This wall of a wafer lift ties base and top plates together against 480 N. From its inner face, with y rearward from the cover's front face, 3 mm ahead of this wall's front edge, and z up from its foot, M5 screws and 4 mm dowels meet those plates at z 70 (screws y 52, 95; dowels 62, 84) and z 360.5 (screws 34, 95; dowels 46, 74); M4 screws hold a back plate at y 102 (z 90, 215, 340) and a board carrier at y 23.6 (z 171, 338), and connectors fill z 80 to 161 back to y 35. Outside, a handle root at y 80, z 13 has M4 screws 14.5 either side and an 8 mm pin, 8 long; inside, sensor brackets take M3 screws at y 48, 67 and z 96, 143, 309, adjustable by 2 mm, M3 cable mounts sit at (38, 166), (31, 220), (31, 268), and rods at y 87 need greasing; 200 yearly.

Screws enter this wall from both faces and from two edges, so I mill it from 6061-T6 plate. At 12.7 mm thick it keeps 4.35 mm of metal on each side of an M4 edge thread.

Dowel holes are reamed 10 deep from the inner face. The M5 heads sink 5.5 mm from outside, so they stay below the surface. The pin's seat is blind, 9 deep, and leaves 3.7 mm.

The front is cut back to y 23.6 above z 80, as a seat for the carrier, and to y 35 at the connectors. A window from y 38 to 86 and z 185 to 280 lets a grease brush reach the rods.

The sensor screws pass through upright slots with 4 mm between end centres, which give 2 mm each way. Their heads lie in slots 8 wide and 6 deep, so the sensors are set from outside.

The part in build123d (millimetres):

```python
"""Left side plate."""

from build123d import *

FRONT = (0, -1, 0)
REAR = (0, 1, 0)
SIDES = (-1, 1)
HIGH = (Align.CENTER, Align.CENTER, Align.MAX)
PITCH = {2: 0.4, 3: 0.5, 4: 0.7, 5: 0.8, 6: 1.0}
CLEAR = {2: 2.4, 3: 3.4, 4: 4.5, 5: 5.5}
COUNTERBORE = {3: 6.5, 4: 8, 5: 9.5}
LEAD_IN = 0.4
COVER_D = 110
COVER_H = 340
COVER_Z = 30
COVER_TOP = COVER_Z + COVER_H
SHEET = 1
SIDE_T = 12.7
FRAME_FRONT, FRAME_TOP = 3, COVER_TOP - SHEET - 0.5
BACK_T = 8
FRAME_REAR = COVER_D - BACK_T
PLATE_T, BASE_Z = 16, 62
BASE_TOP, TOP_Z = BASE_Z + PLATE_T, FRAME_TOP - PLATE_T
BASE_SCREW_Y, BASE_DOWEL_Y = (52, 95), (62, 84)
TOP_SCREW_Y, TOP_DOWEL_Y = (34, 95), (46, 74)
FRAME_SCREWS = [(y, z + PLATE_T / 2) for z, row in ((BASE_Z, BASE_SCREW_Y), (TOP_Z, TOP_SCREW_Y)) for y in row]
FRAME_DOWELS = [(y, z + PLATE_T / 2) for z, row in ((BASE_Z, BASE_DOWEL_Y), (TOP_Z, TOP_DOWEL_Y)) for y in row]
FRAME_SINK = 5.5
DOWEL_D = 4
DOWEL_HOLE_L = 10
BACK_SCREW_Z, BACK_TAP = (90, 215, 340), (4, 10)
WINDOW_Y, WINDOW_R = (38, 86), 8  # way to the rods
WINDOW_Z = {-1: (185, 280), 1: (100, 325)}
ARM_Y = 80
ARM_Z = 13
ROOT_SCREW_Y = 14.5
SPINDLE_D = 8
TAIL_SEAT = 9
STROKE, OVERRUN, LIMIT = 165, 2, 1
BUMPER_H = 10
CARRIAGE_Z = BASE_TOP + BUMPER_H + OVERRUN
NOSE_H = 15
CHEEK_Y = 58
FOOT_Z = CARRIAGE_Z + NOSE_H
FLAG_Z = FOOT_Z + 3
FLAG_H = 24
FORK_Y = CHEEK_Y - SHEET / 2
FORKS = [(FLAG_Z - LIMIT, -1), (FLAG_Z + FLAG_H, 1), (FLAG_Z + FLAG_H + STROKE + LIMIT, 1)]  # beam, way of the bracket
FORK_HOLES = 19
BRACKET_SCREW_AT = 11
BRACKET_SHIFT, BRACKET_SINK, BRACKET_SINK_W = 2, 6, 8  # each fork is set from outside, in slots of the left side plate
BRACKET_SCREWS = [(FORK_Y + end * FORK_HOLES / 2, z + way * BRACKET_SCREW_AT) for z, way in FORKS for end in SIDES]
BOARD_T = 1.6
COVER_STANDOFF_L = 15
CLINCH_L = 6
BOARD_FRONT = SHEET + COVER_STANDOFF_L
BOARD_REAR = BOARD_FRONT + BOARD_T
CARRIER_REAR = BOARD_REAR + CLINCH_L
CARRIER_STEP_Z = 180
CARRIER_SCREW_Z = {-1: (171, 338), 1: (188, 338)}
CARRIER_TAP = (4, 8)
CONNECTOR_BAY_Y, CONNECTOR_BAY_Z, CUT_BACK_R = 35, (80, 161), 3.5
CUT_BACK_Z = {-1: CONNECTOR_BAY_Z[0], 1: CARRIER_STEP_Z - 5}
FORK_MOUNTS = [(38, 166), (31, 220), (31, 268)]
MOUNT_TAP = (3, 7)


def seats(points, out):
    """Places on a face, with z along its outward direction."""
    return [Plane(origin=point, z_dir=out).location for point in points]


def drill(points, out, d, depth):
    with Locations(*seats(points, out)):
        Cylinder(d / 2, depth, align=HIGH, mode=Mode.SUBTRACT)


def tap(points, out, m, depth):
    """Blind threads, with the core hole three pitches deeper."""
    drill(points, out, m, depth)
    drill(points, out, m - PITCH[m], depth + 3 * PITCH[m])


def lead_in(points, out, d, size=LEAD_IN):
    """Chamfers the mouths of holes."""
    with Locations(*seats(points, out)):
        Cone(d / 2, d / 2 + size, size, align=HIGH, mode=Mode.SUBTRACT)


def fitting_bore(points, out, d, depth):
    """Reamed or bored seats, with their lead-in."""
    drill(points, out, d, depth)
    lead_in(points, out, d)


def patch(u, v, radius=0, mode=Mode.ADD):
    """A rectangle in a sketch, between two pairs of coordinates."""
    with Locations((sum(u) / 2, sum(v) / 2)):
        if radius:
            RectangleRounded(abs(u[1] - u[0]), abs(v[1] - v[0]), radius, mode=mode)
        else:
            Rectangle(abs(u[1] - u[0]), abs(v[1] - v[0]), mode=mode)


def setting_slots(width):
    with BuildSketch() as slots, Locations(*BRACKET_SCREWS):
        SlotCenterToCenter(2 * BRACKET_SHIFT, width, rotation=90)
    return slots.sketch


side = -1

outer, out, inward = side * SIDE_T, (side, 0, 0), (-side, 0, 0)
with BuildPart() as plate:
    with BuildSketch(Plane.YZ):
        patch((FRAME_FRONT, FRAME_REAR), (0, FRAME_TOP))
        patch((-10, CARRIER_REAR), (CUT_BACK_Z[side], FRAME_TOP + 10), CUT_BACK_R, Mode.SUBTRACT)  # seat of the board carrier
        patch(WINDOW_Y, WINDOW_Z[side], WINDOW_R, Mode.SUBTRACT)
        if side < 0:
            patch((-10, CONNECTOR_BAY_Y), CONNECTOR_BAY_Z, CUT_BACK_R, Mode.SUBTRACT)
    extrude(amount=outer)
    screws = [(outer, y, z) for y, z in FRAME_SCREWS]
    drill(screws, out, CLEAR[5], SIDE_T)
    drill(screws, out, COUNTERBORE[5], FRAME_SINK)
    fitting_bore([(0, y, z) for y, z in FRAME_DOWELS], inward, DOWEL_D, DOWEL_HOLE_L)
    drill([(outer, ARM_Y + way * ROOT_SCREW_Y, ARM_Z) for way in SIDES], out, 4, SIDE_T)  # M4 through
    fitting_bore([(outer, ARM_Y, ARM_Z)], out, SPINDLE_D, TAIL_SEAT)
    tap([(outer / 2, FRAME_REAR, z) for z in BACK_SCREW_Z], REAR, *BACK_TAP)
    tap([(outer / 2, CARRIER_REAR, z) for z in CARRIER_SCREW_Z[side]], FRONT, *CARRIER_TAP)
    if side < 0:
        for width, depth in ((CLEAR[3], SIDE_T), (BRACKET_SINK_W, BRACKET_SINK)):
            extrude(Plane.YZ.offset(outer) * setting_slots(width), depth, mode=Mode.SUBTRACT)
        tap([(0, y, z) for y, z in FORK_MOUNTS], inward, *MOUNT_TAP)

result = plate.part
```
